Please design the holder for the fixed camera in the nose of our underwater vehicle. The camera is a stainless cylinder, 42 mm across and about 0.7 kg, looking straight ahead. It must neither slide nor turn when the vehicle bumps a structure.

Take the camera's axis as datum. It lies in a slot 60 mm wide in a plastic plate 40 mm thick, whose top is 10 mm above the axis. Two M6 threads in the plate's top, 42 mm each side of the axis, are yours to use. They are level with a point 70 mm behind the camera's front, where the cylinder is plain from 60 to 80 mm.

Foam covers the plate, with a pocket 114 mm wide, 32 mm long and 35 mm high over the screws. Nothing may hang below the plate. Sea water, 12 a year.

The camera sits in the slot, so its holder hangs there too, from two ears that rest on the plate. The body is 54 mm wide in the 60 mm slot and ends 27 mm below the axis, inside the plate's thickness. That leaves 3 mm each side for the 2.5 mm fillets under the ears. Beside a 56 mm body they would reach 0.5 mm past the slot's edges and foul them by about 0.05 mm, and the ears wouldn't rest flat.

Acetal doesn't corrode, and sets no second metal against the stainless camera. The outline is milled from 20 mm plate, and the cross holes follow in a jig.

A slit at the ring's foot would need a lug and a cross screw, for which the slot has no room. Instead the ring is closed, bored 42.1 mm for a sliding fit, and an M6 thread from above takes a set screw that presses on the cylinder. About 12 mm of thread lies above the bore, two diameters.

Friction alone isn't sure to last. At 1 N m the screw presses with about 800 N, which at a friction of 0.15 on both screw and ring holds 240 N; but acetal creeps under a steady load, so the grip fades and a bare screw can shake loose. The screw is therefore a stainless M6x20 with a 90 degree cone point, which sits without play in a spot in the camera's wall. The camera's designer is asked for that spot: a 90 degree cone, 4 mm across and 2 mm deep in the 4 mm wall, 70 mm behind the front. It must lie in line with the top of the picture, because it also sets the camera upright.

A push along or round the camera lifts the screw, by the cone's 45 degree flank, with at most the same force. The thread bears 800 N at tightening, so the spot holds about 800 N without any friction, over 100 times the camera's weight of 7 N.

A stainless nut, tightened down on the holder with medium threadlocker in its thread, locks the screw. The point goes about 1.2 mm into the spot, so screw and nut would have to back out together by more than a turn to free the camera. The screw stands 7 mm above the ears, within the pocket's 12 mm. The model below shows only the holder.

The ears are 23 mm high, which leaves 12 mm in the pocket for the heads of the M6 screws. The ring's thinnest wall is 6 mm.

The part in CadQuery (millimetres):

```python
"""Nose clamp, lying on its rear face. The origin is on the camera's axis; y points up and z forward along the axis."""

import cadquery as cq

TOP_Z = 538
TOP_T = 40
FLOAT_Z = TOP_Z + TOP_T
LAMP_D = 42
LAMP_CLAMP_T = 20
NAV_Z = 568
NAV_SLOT = (30, -245)
NAV_SCREW = 42
NAV_EAR = 23
CLEAR = {2.5: 2.9, 3: 3.4, 4: 4.5, 5: 5.5, 6: 6.6, 8: 9, 12: 13.5}

ear = FLOAT_Z - NAV_Z

# The gap of 3 beside the body clears the fillets under the ears
side = NAV_SLOT[0] - 3
half = [(side, -27), (side, ear), (NAV_SCREW + 9, ear), (NAV_SCREW + 9, ear + NAV_EAR)]

part = (
    cq.Workplane("XY")
    .polyline(half + [(-x, y) for x, y in reversed(half)])
    .close()
    .extrude(LAMP_CLAMP_T)
)

# Rounds the sharp upright inside corners, as the cutter leaves them
part = (
    part.edges("|Z")
    .edges(cq.selectors.BoxSelector((-side - 1, ear - 1, -1), (side + 1, ear + 1, LAMP_CLAMP_T + 1)))
    .fillet(2.5)
)
part = part.edges("|Z").edges("<Y").fillet(14)
part = part.edges("|Z").edges(">Y").fillet(3)

part = part.cut(cq.Workplane("XY").circle((LAMP_D + 0.1) / 2).extrude(LAMP_CLAMP_T))

top = cq.Workplane("XZ", origin=(0, ear + NAV_EAR, LAMP_CLAMP_T / 2))
part = part.cut(top.pushPoints([(-NAV_SCREW, 0), (NAV_SCREW, 0)]).circle(CLEAR[6] / 2).extrude(NAV_EAR))
part = part.cut(top.circle(6 / 2).extrude(NAV_EAR))  # for a cone-pointed M6x20, locked by a nut on top

result = part
```
